This ring closes and preloads the ball race of an indexing table's turning plate, and carries 4,000 N of downward load or 300 Nm of tilting from the plate into the balls. Measured down from the plate's top, the plate is 140 mm across to 4 mm, has an M145x1 male thread from 4 to 9 mm and a shoulder at 11 mm; the race's upper inner wire lies in a corner 156.2 mm across at 8.1 mm, a rubber seal 3 mm thick with a 155 mm bore is centred at 2.5 mm, and the housing's bore is 164 mm. A tooling disc covers the top, the preload must be finely set and then kept by a countersunk M3 screw in the plate, 67.5 mm from the axis with a 6.7 mm head, and 600 rings a year are wanted.

Preload comes from screwing the ring down, so it must press on the wire and on nothing else. Its foot ends 0.4 mm above the plate's shoulder, and its top stays 0.2 mm below the plate's, clear of the disc.

I turn it from C45, 160 mm outside, and zinc-plate it. Downward load and tilting together put 8.8 + 18.2 = 27 N on each millimetre of thread; 3.5 mm of engagement carries that easily.

The inner top edge has 60 scallops, and the M3 screw's head sits in whichever one faces it. One scallop is a sixtieth of a turn, so on a 1 mm pitch the ring can be set in steps of 0.017 mm. Two 3 mm holes take a pin wrench.

The seal's groove is 2.7 mm wide on a 157 mm floor. It stretches the rubber by 2 mm and squeezes it by a tenth, so the seal needs no glue.

CAD program (CadQuery, mm):

```python
"""Clamping ring."""

from math import cos, radians, sin, tan
import cadquery as cq

M3 = (3, 0.5)
RING_THREAD = (145, 1)
EDGE = 0.5
TOP = 79
PLATE_D = 140
RING_D, RING_TOP, RING_LIP, RING_GAP = 160, -0.2, 3.5, 0.4
SCALLOPS, SCALLOP_R, SCALLOP_D, LOCK_SCREW_ANGLE = 60, 67.5, 8.8, -30
WRENCH_R, WRENCH_D, WRENCH_DEPTH, WRENCH_ANGLE = 73.5, 3, 2.5, -3
RACE_R = 81
RACE_Z = 68
RACE_W = 5.8
RELIEF_W = 2
SEAL_TOP = 78
SEAL_T = 3
SEAL_GROOVE_D = 157
SEAL_GROOVE_W = 2.7


def circle(diameter, count, start=0):
    """Places evenly spaced on a circle."""
    angles = [radians(start + 360 * i / count) for i in range(count)]
    return [(diameter / 2 * cos(a), diameter / 2 * sin(a)) for a in angles]


SCALLOP_PLACES, WRENCH_HOLES = circle(2 * SCALLOP_R, SCALLOPS, LOCK_SCREW_ANGLE), circle(2 * WRENCH_R, 2, WRENCH_ANGLE)


def sink(diameter, hole, angle=90):
    depth = (diameter - hole) / 2 / tan(radians(angle / 2))
    return cq.Solid.makeCone(hole / 2, diameter / 2, depth, pnt=cq.Vector(0, 0, -depth))


def band(inner, outer, z, width):
    return [(inner, z), (outer, z), (outer, z + width), (inner, z + width)]


def turned(profile):
    """Round piece from the (diameter, z) corners of its half section."""
    return (
        cq.Workplane("XZ")
        .polyline([(d / 2, z) for d, z in profile])
        .close()
        .revolve(360, (0, 0, 0), (0, 1, 0))
    )


RACE_MID, RACE_SEAT_D = RACE_Z - TOP, 2 * RACE_R - RACE_W
RING_FOOT = RACE_MID + RING_GAP
RING_OUTSIDE = [(RACE_SEAT_D, RING_FOOT), (RACE_SEAT_D, RACE_MID + RACE_W / 2), (RING_D, RACE_MID + RACE_W / 2),
                (RING_D, RING_TOP - EDGE / 2), (RING_D - EDGE, RING_TOP)]
RING_INSIDE = [(RING_THREAD[0], RING_FOOT), (RING_THREAD[0], -RING_LIP), (PLATE_D + 0.2, -RING_LIP), (PLATE_D + 0.2, RING_TOP)]
RING_RELIEF = band(RING_THREAD[0], RING_THREAD[0] + EDGE, -RING_LIP - RELIEF_W, RELIEF_W)
RING_GROOVE = band(SEAL_GROOVE_D, RING_D, SEAL_TOP - TOP - (SEAL_T + SEAL_GROOVE_W) / 2, SEAL_GROOVE_W)

ring = turned(RING_OUTSIDE + RING_INSIDE[::-1]).cut(turned(RING_RELIEF)).cut(turned(RING_GROOVE))

scallop = sink(SCALLOP_D, M3[0])
for x, y in SCALLOP_PLACES:
    ring = ring.cut(cq.Workplane(obj=scallop.translate(cq.Vector(x, y, 0))))

wrench_holes = (
    cq.Workplane("XY", origin=(0, 0, RING_TOP))
    .pushPoints(WRENCH_HOLES)
    .circle(WRENCH_D / 2)
    .extrude(-WRENCH_DEPTH)
)

result = ring.cut(wrench_holes)
```
